- Takes the knocks when a small tracked vehicle runs into walls, and keeps its tracks off them. Datum: the vehicle's flat front face, mid-plane, floor (z 0); mm.
- Front face: flat over x ±18.5, from z 19.3 up past the switch, with a flush seam at z 27.9. Two 2.9 × 9.5 tapping screws at x ±7.5, z 23.4, and a conical recess between them, 6.4 across and 1.4 deep.
- Tracks at x 29 to 65 on each side reach 2.4 ahead of the face, spikes included.
- A switch above has its frame's lower edge at z 30.5 and must stay in reach.
- At least 12 clear of the floor; at most 30 ahead of the face.
- Worst push: 16 N, both motors stalled, on one end.
- 50 a year.

To shield both tracks the blade must be as wide as they are, 130 mm, yet it can only be held in the middle 37 mm. Bending of the long ends decides the shape.

A plain 4 × 15 mm blade with 16 N on its end would see 16 × 47 / 40 = 19 MPa beside the bracket. A tapering rib behind each end makes it 11 mm deep at x 25, where the stress falls to about 3 MPa; further out it peaks at about 4. The rib runs out at x 58 and keeps clear of the track.

The blade's front stands 15.5 mm ahead of the face. Its top is at z 29.2, under the switch, and its lower edge at 14.2.

It is PLA, printed on its flat top, so the layers run along the blade. The screws sit in deep counterbores on a 3 mm flange and reach 6.5 mm into the vehicle. A small cone between them finds the recess and centres the bumper.

The part in build123d (millimetres):

```python
"""Bumper. A blade across both tracks on a central bracket. Its origin lies on the vehicle's flat front face, level with the blade's top, 29.2 above the floor."""

from build123d import *

BASE_Z = 18.5
BASE_BEVEL = 0.8
BUMPER_TOP, BUMPER_H, BUMPER_T = 29.2, 15, 4
BUMPER_HALF, BUMPER_FOOT_HALF, BUMPER_END_R = 65, 60, 28
BUMPER_REACH = 15.5
BRACKET_HALF, BRACKET_FLANGE = 18, 3
RIB_FROM, RIB_TO, RIB_DEPTH = 25, 58, 7
BUMPER_SCREW_X, BUMPER_SCREW_Z = 7.5, 23.4
BUMPER_PILOT_R, BUMPER_PILOT_H = 3, 1.2
M3_CLEAR = 3.4
SIDES = (-1, 1)


def outline(points):
    """A polygon of (x, y) or (x, y, corner radius)."""
    with BuildSketch(mode=Mode.PRIVATE) as sketch:
        with BuildLine():
            Polyline(*[p[:2] for p in points], close=True)
        make_face()
        for x, y, radius in (p for p in points if len(p) > 2 and p[2]):
            fillet(sketch.vertices().sort_by_distance((x, y, 0))[0], radius)
    face = sketch.face()
    return face if face.normal_at().Z > 0 else -face


def turned(points, arc=360):
    """A body of revolution about Z, from its half section of (radius, z)."""
    with BuildPart(mode=Mode.PRIVATE) as body:
        revolve(Plane.XZ * outline(points), Axis.Z, arc)
    return body.part


def pilot(radius, height):
    """A 45 degree cone that centres one piece on another."""
    return turned([(0, 0), (radius, 0), (radius - height, height), (0, height)])


def facing_forward(x, y, z):
    return Location((x, y, z), (-90, 0, 0))


screw_z = BUMPER_SCREW_Z - BUMPER_TOP
with BuildPart() as bumper:
    with BuildSketch(Plane.XZ.offset(-BUMPER_REACH)):
        with BuildLine():
            Polyline((BUMPER_HALF, 0), (0, 0), (0, -BUMPER_H), (BUMPER_FOOT_HALF, -BUMPER_H))
            RadiusArc((BUMPER_HALF, 0), (BUMPER_FOOT_HALF, -BUMPER_H), BUMPER_END_R)
        make_face()
        mirror(about=Plane.YZ)
    extrude(amount=BUMPER_T, dir=(0, -1, 0))
    # bracket, with a tapering rib behind each end of the blade
    back = BUMPER_REACH - BUMPER_T
    with BuildSketch():
        Polygon((0, 0), (BRACKET_HALF, 0), (RIB_FROM, back - RIB_DEPTH), (RIB_TO, back), (0, back), align=None)
        mirror(about=Plane.YZ)
    extrude(amount=BASE_Z + BASE_BEVEL - BUMPER_TOP)
    with Locations(Location((0, 0, screw_z), (90, 0, 0))):
        add(pilot(BUMPER_PILOT_R, BUMPER_PILOT_H))
    with Locations(*[facing_forward(s * BUMPER_SCREW_X, BUMPER_REACH, screw_z) for s in SIDES]):
        CounterBoreHole(M3_CLEAR / 2, 3.1, BUMPER_REACH - BRACKET_FLANGE)

result = bumper.part
```
